Each driven wheel of a reception robot moves up and down on two upright guides between a base plate and a deck. Design one guide. Heights are from the base plate's upper face.

- The base plate is 6 mm thick, of steel S235, and the deck 8 mm, of aluminium 5052-H32; the deck's underside is at 142 mm. Both have reamed 10 mm holes for the guide, and both are open to a tool from outside.
- A linear ball bush, 12 mm bore and 57 mm long, runs on it 8.5 mm each way from its middle position.
- A coil spring pushes a seat with a 12.2 mm bore upward with up to 65 N. The seat's top must stay at 138 mm, also while the deck is off.
- The wheel stands outboard, and its load bends each guide with up to 8 N m.
- The guides also tie the plate and deck together.
- 800 a year.

Balls run directly on this part, so it must be hard and ground. I start from 12 mm hardened shaft and turn only its ends and one groove. Even if the full 8 N m fell on one section of the plain shaft, it would give 8,000/170 mm³ = 47 MPa.

Each end has a 9.97 mm spigot, 5 mm long, for the reamed holes. The two shoulders are 142 mm apart and set the distance between plate and deck. The spigots are shorter than either plate is thick, so an M6 screw and a heavy washer clamp the plate against the shoulder and not against the spigot's end. The threads are 14 mm deep.

The shoulder is narrow: inside its chamfer it bears on a ring from 10 to 11.4 mm, or 23.5 mm². At the usual 10 N m an M6 screw pulls with about 8.3 kN, and 350 MPa would crush the aluminium deck, which yields at about 160 MPa. So I have the screws at both ends tightened to 3 N m only, with threadlocker: that gives 2.5 kN and 106 MPa, and still holds the guide down against the spring's 65 N many times over. The program notes this torque at the spigot.

A groove with a 10 mm floor, 1.3 mm wide, starts at 138 mm. A clip in it holds the spring seat down with the deck removed. The groove lies close to the upper support, where bending is small. The M6 thread runs on beneath it and leaves a 2 mm wall, but even the full 8 N m would give only 8,000/85 mm³ = 94 MPa there, and the shaft's steel yields above 300 MPa.

CAD program (OpenSCAD, mm):

```openscad
// Guide rod. Hardened shaft, h6. Its spigots stand in base plate and deck, and a clip in its groove keeps the spring on while the deck is off.

$fn = 96;

TAP_DRILL = 5;  // M6
PLATE_Z = 70;
PLATE_T = 6;
PLATE_TOP = PLATE_Z + PLATE_T;
DECK_Z = 218;
ROD_D = 12;
POST_L = DECK_Z - PLATE_TOP;
ROD_SPIGOT = 9.97;  // leaves a narrow shoulder: tighten the M6 screws to 3 N m only, or it crushes the aluminium deck
ROD_SPIGOT_L = 5;
E_CLIP = [10, 20, 1.2];  // DIN 6799: groove, outside, thickness
E_CLIP_SLOT = 1.3;
BLIND_THREAD = 14;  // depths of blind tapped holes
BLIND_DRILL = 19;
SEAT_TOP = DECK_Z - 4;

function drill_point(d) = d / 2 * tan(31);

// [radius, depth] of a blind tapped hole, from its point to its mouth.
function blind_outline(m, drill) = [
    [0, BLIND_DRILL + drill_point(drill)],
    [drill / 2, BLIND_DRILL],
    [drill / 2, BLIND_THREAD],
    [m / 2, BLIND_THREAD],
    [m / 2, 0]
];

ROD_GROOVE = SEAT_TOP - PLATE_TOP;

r = ROD_D / 2;
spigot = ROD_SPIGOT / 2;

foot = concat(
    [for (p = blind_outline(6, TAP_DRILL)) [p[0], p[1] - ROD_SPIGOT_L]],
    [
        [spigot - 0.5, -ROD_SPIGOT_L],
        [spigot, 0.5 - ROD_SPIGOT_L],
        [spigot, 0],
        [r - 0.3, 0],
        [r, 0.3]
    ]
);
groove = [
    [r, ROD_GROOVE],
    [E_CLIP[0] / 2, ROD_GROOVE],
    [E_CLIP[0] / 2, ROD_GROOVE + E_CLIP_SLOT],
    [r, ROD_GROOVE + E_CLIP_SLOT]
];
head = [for (i = [len(foot) - 1 : -1 : 0]) [foot[i][0], POST_L - foot[i][1]]];

rotate_extrude()
    polygon(concat(foot, groove, head));
```
